When a sausage stuffer's piston comes down on the meat, trapped air must escape upward through it; meat must not. This pin is the valve.

Heights are from the piston's underside:
- Seat: a 90° cone, 20 mm across at the underside, running into a 16 mm pocket 8 mm deep.
- Guide: a 6 mm hole from the pocket up to the boss's top face at 11 mm.
- Air: four 3 mm holes round the guide, centred on a 12.5 mm circle, from the pocket up through the boss's top face.
- Spring: 8 mm outside, 12 mm free, 0.26 N/mm, between the pin and the pocket's roof. It pushes the pin open.
- On top, an M4 x 8 thumb screw with a 9 mm washer, 0.8 mm thick, keeps the pin in.
- The piston stops 2 mm above the canister's floor, and the pin must not touch it.
- Taken apart for washing without special tools. Raw meat, salt, detergent.
- 3,000 a year.

The meat itself should close the valve, so the open head has to stand proud and be met first. I choose 1.5 mm, which leaves 0.5 mm over the floor. The stem is therefore 12.5 mm long in total: the washer on its end rests on the boss at 11 mm when the head is 1.5 mm out.

The head is 19 mm across, with a 0.5 mm land and a 45° cone. It lies flush in the seat when shut. Closing takes 0.26 × 6.5 = 1.7 N, or about 0.06 bar on the head, so little meat pressure is needed.

The stem is 5.8 mm, loose in its 6 mm guide, and tapped M4 from the top; the hole is drilled 9.5 mm deep. A slot in the head, 14 x 2.5 mm and 1 mm deep, lets a coin hold the pin while the thumb screw is undone.

It is turned from 304 bar and passivated.

The part in CadQuery (millimetres):

```python
"""Vent pin, head down. z = 0 is the head's outer face: 1.5 mm below the piston's underside when open, level with it when shut."""

import cadquery as cq

VENT_BOSS_H = 11
VENT_SEAT_D = 20
VENT_HEAD_D, VENT_HEAD_T, VENT_STEM_D, VENT_THREAD, VENT_DRILL = 19, 2.5, 5.8, 4, 9.5
VENT_LAND, VENT_SLOT = (VENT_SEAT_D - VENT_HEAD_D) / 2, (14, 2.5, 1)  # a coin holds the pin while its thumb screw is undone
VENT_LIFT = 1.5  # the open head stands so far proud, so that the meat shuts it before it reaches the seat
VENT_PIN_L = VENT_BOSS_H + VENT_LIFT


def turned(*points):
    """A solid of revolution about z from (radius, height) corners."""
    return cq.Workplane("XZ").polyline(points).close().revolve(360, (0, 0, 0), (0, 1, 0))


def blind_hole(d, depth, core):
    """A drilled or tapped hole from z = 0 down, ending in the point of its core drill."""
    return turned((0, 0), (0, -depth - 0.3 * core), (core / 2, -depth), (d / 2, -depth), (d / 2, 0))


pin = (
    cq.Workplane("XY")
    .circle(VENT_HEAD_D / 2)
    .extrude(VENT_HEAD_T)
    .faces(">Z")
    .edges()
    .chamfer(VENT_HEAD_T - VENT_LAND)
    .union(cq.Workplane("XY").circle(VENT_STEM_D / 2).extrude(VENT_PIN_L))
    .cut(cq.Workplane("XY").slot2D(VENT_SLOT[0], VENT_SLOT[1]).extrude(VENT_SLOT[2]))
    .cut(blind_hole(VENT_THREAD, VENT_DRILL, 3.3).translate((0, 0, VENT_PIN_L)))
)

result = pin
```
